- One 120° section of the guard round an airship's propeller; it keeps people and lines away from the blade tips.
- Datum: the propeller's axis and the plane of its blades. Blade radius 190.5 mm.
- At each end of the section stands a 3 mm thick support, edge-on to the axis. It reaches from radius 210 to 226 mm and 12 mm either side of the blade plane, with two M3 clearance holes at radius 219 mm, 7 mm either side of that plane.
- The next section bolts to the support's other face with the same screws.
- The floor can be as near as 280 mm from the axis.
- A 100 N push toward the blades must not make it touch them.
- Outdoors, dry; as light as possible. 360 a year.

Stiffness against a push toward the blades decides the section. A plain band of 24 × 2 mm has a second moment of only 16 mm⁴ in that direction. Adding an outward rib, 17 × 2 mm, makes it a T of about 2,600 mm⁴.

Taken as a beam 450 mm long, fixed at both ends, it gives about 11 mm under 100 N. The band's inner radius is 210 mm, 19.5 mm outside the blades, so roughly half the gap remains; a push test should confirm it. The rib ends at radius 229 mm, 51 mm short of the floor.

Each end has a flat ear, 2.6 mm thick and 24 mm high, that lies against the support and takes its two screws. The rib runs into the ear, so the joint carries bending too.

Powder-printed PA12 is tough and light, and forms band, rib and ears together without a mould.

The part in CadQuery (millimetres):

```python
"""Guard ring. A third of a ring from +x on, with an ear at each end."""

import cadquery as cq

M3_CLEAR = 3.4
ARM_T = 3
RING_R, RING_WALL, RING_H, RING_RIB = 210, 2, 24, (17, 2)  # a T section 20 clear of the blades: a push of 100 N takes up half of that
EAR_L, EAR_T, EAR_BOLT_R, EAR_BOLT_Z = 16, 2.6, 219, 7

wall_r = RING_R + RING_WALL
rib_r = wall_r + RING_RIB[0]
section = (
    cq.Sketch()
    .polygon([
        (RING_R, -RING_H / 2),
        (wall_r, -RING_H / 2),
        (wall_r, -RING_RIB[1] / 2),
        (rib_r, -RING_RIB[1] / 2),
        (rib_r, RING_RIB[1] / 2),
        (wall_r, RING_RIB[1] / 2),
        (wall_r, RING_H / 2),
        (RING_R, RING_H / 2),
        (RING_R, -RING_H / 2),
    ])
    .vertices()
    .fillet(0.6)
)
ring = cq.Workplane("XZ").placeSketch(section).revolve(120, (0, 0, 0), (0, 1, 0))

for end, side in ((0, 1), (120, -1)):
    gap = cq.Workplane("XY").box(3 * EAR_L, ARM_T + EAR_T, 2 * RING_H).translate((RING_R, 0, 0))
    ear = (
        cq.Workplane("XZ", origin=(0, side * (ARM_T + EAR_T) / 2, 0))
        .moveTo(RING_R - 0.5, 0)
        .rect(RING_WALL + RING_RIB[0] + 0.5, RING_H, centered=(False, True))
        .pushPoints([(EAR_BOLT_R, k * EAR_BOLT_Z) for k in (-1, 1)])
        .circle(M3_CLEAR / 2)
        .extrude(EAR_T / 2, both=True)
    )
    ring = ring.cut(gap.rotate((0, 0, 0), (0, 0, 1), end))
    ring = ring.union(ear.rotate((0, 0, 0), (0, 0, 1), end))

result = ring
```
